- Takes the drive from a servo motor's pinion and passes it to the countershaft of a gearbox.
- Needed: 4,000 a year.
- Pinion: 17 teeth, normal module 1, helix 25° left-handed, 20° pressure angle, 16 mm wide; axes 38.62 mm apart.
- Countershaft seat: 15.04 mm diameter, with a key 5 x 5 x 12 sunk 3 mm.
- On one side the wheel rests against a 22.5 mm ring on the shaft, on the other against a retaining ring, 14.5 mm away.
- The pinion's middle lies 8 mm from the 22.5 mm ring.
- Torque on the countershaft: 9.5 N m at 1,200 r/min, 47 N m in a jam, both directions.
- Splash oil.

Centre distance and module settle the count: 2 x 38.62 x cos 25° = 70 teeth in all, so 53 here, right-handed. A jam loads them with 47 / 0.0292 = 1,600 N. On a 13 mm face that is about 370 MPa at the root, which asks for case-hardened 16MnCr5. The flanks stay as hobbed and hardened.

The toothed rim is centred on the pinion, which is 1.5 mm wider on each side. A low hub, 26 mm across and 1.5 mm high, fills the rest of the 14.5 mm and meets the ring on the shaft. It also lengthens the bore.

The bore is ground to 15.00 for a 0.04 mm press. At about 255 MPa and 0.12 friction that carries some 130 N m, well over the jam torque. The short key could not do so alone: its flat flank would see over 400 MPa.

The model, in CadQuery:

```python
"""First wheel."""

from math import acos, atan, cos, degrees, pi, radians, sin, tan
import cadquery as cq

LEAD_IN = 0.5
PRESSURE_ANGLE, BACKLASH = 20, 0.06
MODULE_1 = 1
HELIX_1 = 25
WHEEL_1 = 53
WHEEL_1_W = 13
WHEEL_1_BORE = 15
WHEEL_1_HUB = 1.5
WHEEL_1_KEY = (5, 5, 12, 3)


def polar(r, angle):
    return r * cos(radians(angle)), r * sin(radians(angle))


def pitch_radius(module, teeth, helix):
    return module * teeth / 2 / cos(radians(helix))


def tooth_outline(module, teeth, helix):
    """The transverse section of an involute gear, with a tooth on +X."""
    r = pitch_radius(module, teeth, helix)
    alpha = atan(tan(radians(PRESSURE_ANGLE)) / cos(radians(helix)))
    base, root, tip = r * cos(alpha), r - 1.25 * module, r + module
    form = max(base, root + 0.35 * module)

    def half(radius):
        roll = acos(base / radius)
        return degrees(pi / 2 / teeth - BACKLASH / 2 / r + tan(alpha) - alpha - tan(roll) + roll)

    flank = [(radius, half(radius)) for radius in (form + (tip - form) * (k / 5) ** 1.5 for k in range(6))]
    foot = min(flank[0][1] + degrees(0.25 * module / root), 170 / teeth)
    knee = (root + 0.12 * module, flank[0][1] + (foot - flank[0][1]) * 0.3)
    flank = [(root, foot), knee, *flank]
    sketch = cq.Workplane("XY").moveTo(*polar(root, -foot))
    for k in range(teeth):
        middle = k * 360 / teeth
        rising, falling = ([polar(radius, middle + side * angle) for radius, angle in flank] for side in (-1, 1))
        sketch = (
            sketch.spline(rising[1:], includeCurrent=True)
            .threePointArc(polar(tip, middle), falling[-1])
            .spline(falling[-2::-1], includeCurrent=True)
            .threePointArc(polar(root, middle + 180 / teeth), polar(root, middle + 360 / teeth - foot))
        )
    return sketch.close()


def toothed_rim(module, teeth, helix, width):
    """Helical teeth from z = 0 to width, right-handed if helix is positive; a tooth stands on +X at half width."""
    twist = degrees(width * tan(radians(helix)) / pitch_radius(module, teeth, helix))
    rim = tooth_outline(module, teeth, helix).twistExtrude(width, twist)
    return rim.rotate((0, 0, 0), (0, 0, 1), -twist / 2)


def keyway_top(key, bore):
    return bore / 2 - key[3] + key[1] + 0.3


def keyway(key, bore, length):
    return cq.Workplane("XY").box(keyway_top(key, bore), key[0], length, centered=(False, True, False))


def hub_bore(d, length):
    return (
        cq.Workplane("XZ")
        .polyline([(0, -1), (d / 2 + LEAD_IN + 1, -1), (d / 2, LEAD_IN), (d / 2, length - LEAD_IN), (d / 2 + LEAD_IN + 1, length + 1), (0, length + 1)])
        .close()
        .revolve(360, (0, 0), (0, 1))
    )


WHEEL_1_L = WHEEL_1_W + WHEEL_1_HUB
WHEEL_1_HUB_D = 26

wheel = (
    cq.Workplane("XY")
    .circle(WHEEL_1_HUB_D / 2)
    .extrude(WHEEL_1_HUB)
    .union(toothed_rim(MODULE_1, WHEEL_1, HELIX_1, WHEEL_1_W).translate((0, 0, WHEEL_1_HUB)))
    .cut(hub_bore(WHEEL_1_BORE, WHEEL_1_L))
    .cut(keyway(WHEEL_1_KEY, WHEEL_1_BORE, WHEEL_1_L))
)

result = wheel
```
